- Second link of a wafer arm, from elbow to wrist; it turns 360° and encloses a belt drive.
- Datum: elbow axis; wrist at x 64; z = 0 at the link's underside.
- Elbow sleeve: 26.96 mm across, top at z 1, four M2.5 threads on a 21.5 mm circle. It drives the link.
- Elbow pulley, standing still: 10.4 mm hub from z 1, 26 mm rim from z 5.
- Wrist post: 24 mm flange seated at z 2.5, 8 mm pilot below, three M2.5 threads on a 17 mm circle.
- Wrist pulley: 50 mm across, z 4.5 to 14.
- Belt tensioner: M3 screw at (26, -6), standing on z 4.
- Lid: 2 mm thick, top at z 18.
- The inner link passes below at z -2, the blade above at z 18.5.
- Torque 1.15 Nm at mid-stroke; tilting load 0.85 Nm.
- Clean air; static charge must pass.
- 60 a year.

Only 20.5 mm lies between the inner link and the blade; this link uses 18 of them.

- **Milled 7075, nickelled.** Sixty a year do not pay for a mould. Nickel lets static charge pass. The sleeve's seat and the wrist post's hole are finished in one set-up, which fixes the 64 mm.
- **Wide at the wrist, narrow at the elbow.** The pocket follows the pulleys, with 2.5 mm round the large one and 1.8 mm round the small rim. Outside, the ends have radii of 31 and 17 mm.
- **Floor 4 mm thick.** The sleeve enters it by 1 mm and is centred there. Its four screws carry 1.15/0.01075/4 = 27 N each. All heads are countersunk, because pulleys and inner link pass close by.
- **Recess 1.5 mm deep for the wrist post.** It lowers the post's flange to z 2.5, under the pulley.
- **Two bosses for the lid's screws.** The wall is too thin for threads. One boss stands inside the belt loop, the other grows from the wall.

The model, in OpenSCAD:

```openscad
// Outer link.

$fn = 96;
eps = 0.01;

// M2.5 screws
SCREW = 2.5;
PITCH = 0.45;
CLEARANCE = 2.9;
SUNK_HEAD = 2.24;

JOINT_BEARING = [8, 16, 5];
LEAD_IN = 0.3;
LINK = 64;  // between the joints of each link
LINK_FLOOR = 4;
LINK_CHAMFER = 0.8;
OUTER_LEVEL = 121;
OUTER_T = 18;
OUTER_R = [17, 31];
OUTER_POCKET_R = [14.8, 27.5];
OUTER_RIM = 1;
OUTER_LID_T = 2;
OUTER_LID_SCREWS = [[36, 12], [40, -18]];  // on an island inside the belt, and on the wall
LID_BOSS_D = 6.5;
LID_BOSS_FILLET = 3.5;
INNER_TEETH_LEVEL = 103.5;
BELT_FLANGE_T = 1.5;
IDLER_SPOT = [38, 6];
POST_FLANGE_D = 24;
POST_PCD = 17;
SLEEVE_L = 20;
SLEEVE_D = 27;
SLEEVE_PCD = 21.5;
JOINT_LIP_D = 14;
SLEEVE_LEVEL = INNER_TEETH_LEVEL - BELT_FLANGE_T;
SLEEVE_TOP = SLEEVE_LEVEL + SLEEVE_L;
SLEEVE_SINK = SLEEVE_TOP - OUTER_LEVEL;
WRIST_POST_LEVEL = 123.5;
WRIST_RECESS_D = POST_FLANGE_D + 0.5;
CENTRE = [[0, 0]];

function polar(r, degrees, x = 0) = [x + r * cos(degrees), r * sin(degrees)];

function bolt_circle(pcd, count, start = 45, x = 0) =
    [for (k = [0 : count - 1]) polar(pcd / 2, start + 360 * k / count, x)];

FAR_JOINT = [[LINK, 0]];
SLEEVE_SCREWS = bolt_circle(SLEEVE_PCD, 4);
FAR_POST_SCREWS = bolt_circle(POST_PCD, 3, 180, LINK);
OUTER_IDLER_SPOT = [LINK - IDLER_SPOT[0], -IDLER_SPOT[1]];

ledge = OUTER_T - OUTER_LID_T;

module on_z(z, spots = CENTRE) {
    for (p = spots) translate([p[0], p[1], z]) children();
}

// The cutters go down from z = 0.
module hole(d, depth) {
    translate([0, 0, -depth]) cylinder(h = depth + eps, d = d);
}

// Blind hole that ends in the point of a 118 degree drill.
module drilled(d, depth) {
    rotate_extrude()
        polygon([[0, -depth - d / 2 / tan(59)], [d / 2, -depth], [d / 2, eps], [0, eps]]);
}

// Blind thread, drilled three pitches deeper.
module tapped(depth) {
    drilled(SCREW - PITCH, depth + 3 * PITCH);
    hole(SCREW, depth);
}

// A 45 degree cone that widens from r1 to r2 at z = 0.
module flare(r1, r2) {
    translate([0, 0, r1 - r2]) cylinder(h = r2 - r1 + eps, r1 = r1, r2 = r2 + eps);
}

// H7 bore for bearings and pilots.
module seat(d, depth) {
    hole(d, depth);
    flare(d / 2, d / 2 + LEAD_IN);
}

module countersunk(depth) {
    hole(CLEARANCE, depth);
    flare(SCREW / 2, SUNK_HEAD * SCREW / 2);
}

// Two circles, a link's length apart, and the tangents between them.
module link_outline(radii, inset = 0) {
    hull()
        for (i = [0, 1])
            translate([i * LINK, 0]) circle(radii[i] - inset, $fn = 192);
}

module link_body() {
    hull()
        for (i = [0, 1])
            translate([i * LINK, 0, 0]) {
                cylinder(h = LINK_CHAMFER, r1 = OUTER_R[i] - LINK_CHAMFER, r2 = OUTER_R[i], $fn = 192);
                translate([0, 0, LINK_CHAMFER])
                    cylinder(h = OUTER_T - LINK_CHAMFER, r = OUTER_R[i], $fn = 192);
            }
}

// Two bosses stay, for the lid's screws.
module room() {
    difference() {
        offset(r = LID_BOSS_FILLET) offset(delta = -LID_BOSS_FILLET)
            difference() {
                link_outline(OUTER_POCKET_R);
                translate(OUTER_LID_SCREWS[1]) {
                    circle(d = LID_BOSS_D);
                    translate([-LID_BOSS_D / 2, -OUTER_R[1]]) square([LID_BOSS_D, OUTER_R[1]]);
                }
            }
        translate(OUTER_LID_SCREWS[0]) circle(d = LID_BOSS_D);
    }
}

difference() {
    link_body();

    translate([0, 0, LINK_FLOOR]) linear_extrude(OUTER_T) room();
    translate([0, 0, ledge]) linear_extrude(OUTER_LID_T + eps) link_outline(OUTER_R, OUTER_RIM);
    on_z(ledge, OUTER_LID_SCREWS) tapped(7);

    // elbow end
    mirror([0, 0, 1]) on_z(0) seat(SLEEVE_D, SLEEVE_SINK);
    on_z(LINK_FLOOR) hole(JOINT_LIP_D, LINK_FLOOR);
    on_z(LINK_FLOOR, SLEEVE_SCREWS) countersunk(LINK_FLOOR);

    // wrist end
    on_z(LINK_FLOOR, FAR_JOINT) hole(WRIST_RECESS_D, OUTER_LEVEL + LINK_FLOOR - WRIST_POST_LEVEL);
    on_z(LINK_FLOOR, FAR_JOINT) hole(JOINT_BEARING[0], LINK_FLOOR + eps);
    mirror([0, 0, 1]) on_z(0, FAR_POST_SCREWS) countersunk(LINK_FLOOR);

    on_z(LINK_FLOOR, [OUTER_IDLER_SPOT]) hole(3, LINK_FLOOR + eps);
}
```
